Under a survey boat hangs a sonar transducer that weed, logs and stones must not catch. Design the guard ahead of it. Datum: centreline, y aft from the bow tip, z up from the hull's underside, in mm.
- The transducer starts at y 616 and reaches z -67 when level.
- The guard may occupy y 480 to 605 and go no deeper than z -80.
- It joins a 2 mm bottom plate, a bulkhead whose aft face is at y 480, and a 2 mm frame with its aft face at y 582. The frame's foot has a slot up to z 14.
- Inside the hull, it must also stop a sliding battery tray whose front face belongs at y 500.5 and is flat between z 45 and 60. Tray and pack weigh 2.2 kg and may arrive at 2 g.
- Expect 80 N sideways at the tip, in salt water. Thirty a year.

Both jobs lie on the centreline, so one flat plate does them: a fin below the bottom and a stop above it. It is laser cut from 4 mm 5052-H32 and welded in.

The front edge slopes from the hull at y 480 to z -72 at y 570, about 39 degrees, so weed and logs slide down and under. The sole is 5 mm deeper than the level transducer, with 10 mm corner radii. At the 114 mm long root, 80 N sideways gives 80 x 72/304 = 19 MPa.

The front tab fills y 480 to 500.5 and rises to z 55, overlapping the tray's flat face by 10 mm. The pack's 2 g load is 2.2 x 19.6 = 43 N. Even at the tab's top that gives 43 x 53/280 = 8 MPa.

The aft tab is notched above z 14 and interlocks with the frame, which steadies the fin sideways.

CAD program (CadQuery, mm):

```python
"""Sonar guard."""

import cadquery as cq

SKIN = 2
STOUT = 3
ROOT_GAP = 0.2  # at every welded seam
BULKHEAD_Y = 480
FORE_FLOOR_Y = 582
TAB_L, TAB_H, HALVING = 30, 24, 14  # the fins' tabs pass the bottom and halve into the frames
SKEG_T = 4
FIN_SOLE, FIN_DEPTH, FIN_STOP_H = (570, 594), 72, 55  # the guard ahead of the transducer
BATTERY = (100, 140, 75)
BATTERY_Y = 574
SLIDE_PLAY = 0.5
BATTERY_STOP_Y = BATTERY[1] / 2 + SLIDE_PLAY + STOUT  # outer faces of the tray's end stops, from the middle of the pack
FIN_TABS = [(BULKHEAD_Y, BATTERY_Y - BATTERY_STOP_Y - BULKHEAD_Y, FIN_STOP_H), (FIN_SOLE[1] - TAB_L, TAB_L, TAB_H)]


def fin_tabs(tabs, frames):
    """Side view of a fin's tabs, notched for the frames that cross them; z = 0 is the underside of the hull."""
    side = cq.Sketch()
    for y, length, height in tabs:
        side = side.push([(y + length / 2, height / 2)]).rect(length, height).reset()
    notches = [(y - SKIN / 2, HALVING + TAB_H / 2) for y in frames]
    return side.push(notches).rect(SKIN + ROOT_GAP, TAB_H, mode="s").reset()


tabs = (
    cq.Workplane("YZ", origin=(-SKEG_T / 2, 0, 0))
    .placeSketch(fin_tabs(FIN_TABS, [FORE_FLOOR_Y]))
    .extrude(SKEG_T)
)

fin = (
    cq.Workplane("YZ", origin=(-SKEG_T / 2, 0, 0))
    .polyline([(BULKHEAD_Y, 0), (FIN_SOLE[0], -FIN_DEPTH), (FIN_SOLE[1], -FIN_DEPTH), (FIN_SOLE[1], 0)])
    .close()
    .extrude(SKEG_T)
    .edges("|X")
    .edges("<Z")
    .fillet(10)
    .union(tabs)
)

result = fin
```
